This is the foot of a desktop robot arm. It joins the arm's pillars to a table and lets the cable in. Datum: centre of the underside, z up.

- Table: four M6 bolts on a 60 mm square.
- Four pillars stand at z = 16, on a 31 mm radius at 0, 90, 180 and 270°. Each has a spigot 7.5 mm across and 1.5 mm long.
- An M5 × 75 cap screw rises through each pillar into a thread that starts at z = 78.5 and is 7.1 mm deep. No head may touch the table.
- A central tube, 25.34 mm outside, ends at z = 13.5.
- An 11 mm cable bundle comes in along the table from any side and turns up into the tube. Its tie makes a 13.2 mm ring with a head 8 mm long, reaching 11.3 mm from the bundle's centre. A pull on the cable must stop here.
- Tipping moment: about 10 N m.
- Footprint: within 90 × 90 mm.
- 500 a year, used in dry rooms.

The block must hold 10 N m and leave room underneath for a cable. Tipped toward a corner, the opposite table bolt sees at most 10 / 0.085 = 118 N, so 6061-T6 is ample. It is milled in two set-ups from a 76.2 mm square, 16 mm thick, and anodised black.

The cable channel is 16 mm wide and 12.5 mm high. It leaves at 153.5°, where it passes between a pillar screw's counterbore and a table bolt with walls of 1.1 and 2.2 mm. A side pocket 9 mm wide catches the tie's 8 mm head. Its roof at 13.6 mm clears the tie's band.

Counterbores 9.4 mm deep hide the M5 heads and put 5.9 mm of each screw into its thread. Between counterbore and spigot hole, 4.8 mm of metal takes the clamping force. The tube's 25.4 mm hole has a lead-in. Two 4 mm holes lie beside it.

The model, in build123d:

```python
"""Base block."""

import math
from build123d import *

def polar(r, angle, about=(0, 0)):
    return about[0] + r * math.cos(math.radians(angle)), about[1] + r * math.sin(math.radians(angle))


def ring_of(r, count, start=0, about=(0, 0)):
    return [polar(r, start + k * 360 / count, about) for k in range(count)]


def square_of(side, about=(0, 0)):
    return ring_of(side / math.sqrt(2), 4, 45, about)


CLEAR = {2: 2.2, 3: 3.4, 4: 4.5, 5: 5.5, 6: 6.6}  # clearance holes
LEAD_IN = 0.3
BLOCK, BLOCK_H = 76.2, 16
TABLE_BOLTS = 60
CHANNEL_W, CHANNEL_H, CHANNEL_ANGLE = 16, 12.5, 153.5  # the loom's way under the block
ANCHOR_R = 21
POCKET_W, POCKET_REACH, POCKET_H, POCKET_R = 9, 14.5, 13.6, 3  # holds that tie's head, so that a pull on the loom ends in the block
BLOCK_HOLES, BLOCK_HOLE_D = [(-23, -3), (14.5, 6.5)], 4  # beside the column
PILLAR_R = 31
PILLAR_SEAT_D = 9.5
PILLAR_SEAT_H = 9.4
PILLAR_SPIGOT_D, PILLAR_SPIGOT_L, PILLAR_PLAY = 7.5, 1.5, 0.1
COLUMN_D = 25.4
UP = (Align.CENTER, Align.CENTER, Align.MIN)

with BuildPart() as block:
    Box(BLOCK, BLOCK, BLOCK_H, align=UP)
    with BuildSketch():
        with Locations(polar(BLOCK / 2, CHANNEL_ANGLE)):
            Rectangle(BLOCK, CHANNEL_W, rotation=CHANNEL_ANGLE)
    extrude(amount=CHANNEL_H, mode=Mode.SUBTRACT)
    with BuildSketch(Plane.XY.rotated((0, 0, CHANNEL_ANGLE))):
        with Locations((ANCHOR_R, CHANNEL_W / 2)):
            RectangleRounded(POCKET_W, POCKET_REACH + CHANNEL_W / 2, POCKET_R, align=(Align.CENTER, Align.MAX))
    extrude(amount=POCKET_H, mode=Mode.SUBTRACT)
    with Locations((0, 0, BLOCK_H)):
        CounterSinkHole(COLUMN_D / 2, COLUMN_D / 2 + LEAD_IN, counter_sink_angle=90)
        with Locations(*square_of(TABLE_BOLTS)):  # four M6 hold the arm to the table
            Hole(CLEAR[6] / 2)
        with Locations(*BLOCK_HOLES):
            Hole(BLOCK_HOLE_D / 2)
        with Locations(*ring_of(PILLAR_R, 4)):
            Hole((PILLAR_SPIGOT_D + PILLAR_PLAY) / 2, PILLAR_SPIGOT_L + LEAD_IN)
    with Locations(*[Location(at) * Rot(180, 0, 0) for at in ring_of(PILLAR_R, 4)]):
        CounterBoreHole(CLEAR[5] / 2, PILLAR_SEAT_D / 2, PILLAR_SEAT_H)

result = block.part
```
